Where a winch rope leaves a forestry carrier, an upright roller on each side guides it when it pulls at an angle. Each turns on a 20 mm pin between two fixed faces 130 mm apart, on two bushes of 24 mm outside diameter and 20 mm length, one at each end. The 6 mm wire rope presses on it with up to 5 kN at any height and rubs along it with grit. The edge of a fixed plate stands 22 mm from the pin's axis, along the roller's whole length, and another roller comes within 23 mm of it. With two on every machine, 200 are needed a year.

Wear decides this part, not strength. A steel rope full of grit cuts into soft metal, so I choose C45 and leave plenty of it: 40 mm outside over a 24 mm bore is a wall of 8 mm. The plate's edge still has 2 mm of air, and the neighbouring roller 3 mm.

Bending is slight. 5 kN midway between the bushes, whose middles are 109 mm apart, makes 136 N m, or 25 MPa on this section.

The length is 129 mm, which leaves 0.5 mm at each end. The bore runs straight through at the bushes' size, so both seats come from one cut and lie in line. The ends are chamfered 0.8 mm. The surface is blackened, since the rope would soon scrape off paint.

The model, in CadQuery:

```python
"""Guide roller."""

import cadquery as cq

FAIRLEAD_HALF = 65
GUIDE_D = 40
GUIDE_BUSH = (20, 24, 20)

bore = GUIDE_BUSH[1]
d = GUIDE_D
length = 2 * FAIRLEAD_HALF - 1
ease = 0.8

result = (
    cq.Workplane("XY")
    .circle(d / 2)
    .circle(bore / 2)
    .extrude(length)
    .edges("%CIRCLE")
    .chamfer(ease)
)
```
